- Links a rover's steering unit to two suspension links, one above the other.
- Datum: middle of the face toward the links, at the height of the steering base's seat; y outboard, z up.
- Links: 4 mm steel shoulders, 14 mm long, at z = 7 and 47, with heads 7 mm across and 3 mm high. Each link takes 9.7 mm plus 0.3 mm of play.
- Steering base: a seat 20 mm wide, y = 0 to 7, with two 3.4 mm holes at x = ±6.5, y = 4. Behind the seat it rises 3.8 mm.
- Servo ear, pillars and screws, 20 mm wide, reach in to y = 7 between z = 3.8 and 30.
- The steering cover's back is at y = 11; its top at z = 57.
- Loads from the wheel: 50 N up at y = 45; 30 N sideways 115 mm below the seat.
- Eight a year, for dry, sandy ground.

The hard place is the foot. Weight and an outward knock together tip it with 50 × 38 + 30 × 115 = 5,350 N mm about the seat's edge, 3 mm from the screws. That pulls each of two M3 screws with about 890 N. Threads in 6061 would hold that too, but the links' shoulders sit in only 4 mm of metal, so I take the harder 7075.

The shoulders leave 14 − 9.7 − 0.3 = 4 mm for the upright. The heads therefore sink into 8 mm recesses with 4 mm of metal under them, clear of the servo and the cover.

The piece is 26 mm wide and 10.8 mm deep. A 20.6 mm channel in its lower 37 mm straddles the base and makes room for the servo's ear. Its side flanges keep the thinned part stiff. A pocket between the pivots leaves a 1.2 mm skin. Channel, pocket and recesses are all milled from the outboard side; the threads are cut from below.

CAD program (OpenSCAD, mm):

```openscad
// Corner upright.

$fn = 96;

eps = 0.01;
LEAD_IN = 0.3;  // chamfer on seats, spigots and tapped holes
ROOT_R = 6.5;
SHAFT_Z = 142;
LINK_GAP = 40;
LINK_SKIN = 1.2;
PIVOT_D = 4;
HOUSING_BACK = -34;
HOUSING_TO = 172;
WINDOW_W = 20.6;
WINDOW_TOP = 148;
UPRIGHT_W = 26;
UPRIGHT_FACE = -45;
UPRIGHT_WEB = 7;
UPRIGHT_FROM = 115;
UPRIGHT_SCREW_X = 6.5;
STUD_SEAT = 4;      // the metal under a pivot stud's head
STUD_RECESS_D = 8;  // the head's recess
SCREW_D = 3;
SCREW_PITCH = 0.5;
SCREW_DEPTH = 7;
PIVOT_Z = [SHAFT_Z - LINK_GAP / 2, SHAFT_Z + LINK_GAP / 2];
UPRIGHT_SCREWS = [for (side = [1, -1]) [side * UPRIGHT_SCREW_X, UPRIGHT_WEB / 2 + 0.5]];
depth = HOUSING_BACK - UPRIGHT_FACE - 0.2;


module rounded_rectangle(w, h, r) {
    offset(r = r) square([w - 2 * r, h - 2 * r], center = true);
}

// Cuts an outline, drawn in x and z, from y out through the back.
module pocket(y) {
    translate([0, depth + eps, 0])
        rotate([90, 0, 0])
            linear_extrude(depth + eps - y) children();
}

// A reamed hole along z, with a chamfered mouth.
module reamed_hole(d, deep) {
    r = d / 2;
    rotate_extrude()
        polygon([[0, -eps], [r + LEAD_IN + eps, -eps], [r, LEAD_IN], [r, deep], [0, deep]]);
}

// A blind tapped hole along z, with its chamfer, core and drill point.
module tapped_hole(d, pitch, deep) {
    r = d / 2;
    core = r - pitch / 2;
    drilled = deep + 3 * pitch;
    rotate_extrude()
        polygon([[0, -eps], [r + LEAD_IN + eps, -eps], [r, LEAD_IN], [r, deep],
                 [core, deep], [core, drilled], [0, drilled + 0.6 * core]]);
}

module corner_upright() {
    difference() {
        translate([-UPRIGHT_W / 2, 0, 0])
            cube([UPRIGHT_W, depth, HOUSING_TO - UPRIGHT_FROM]);

        // channel for the base's keel and the servo's ear
        pocket(UPRIGHT_WEB)
            rounded_rectangle(WINDOW_W, 2 * (WINDOW_TOP + 4 - UPRIGHT_FROM), ROOT_R);

        // lightening pocket
        pocket(LINK_SKIN)
            translate([0, SHAFT_Z - UPRIGHT_FROM - 2.5])
                rounded_rectangle(WINDOW_W - 2, 22, ROOT_R);

        for (z = PIVOT_Z) {
            pocket(STUD_SEAT)
                translate([0, z - UPRIGHT_FROM]) circle(d = STUD_RECESS_D);
            translate([0, 0, z - UPRIGHT_FROM])
                rotate([-90, 0, 0]) reamed_hole(PIVOT_D, STUD_SEAT + LEAD_IN);
        }

        for (p = UPRIGHT_SCREWS)
            translate(p) tapped_hole(SCREW_D, SCREW_PITCH, SCREW_DEPTH);
    }
}

corner_upright();
```
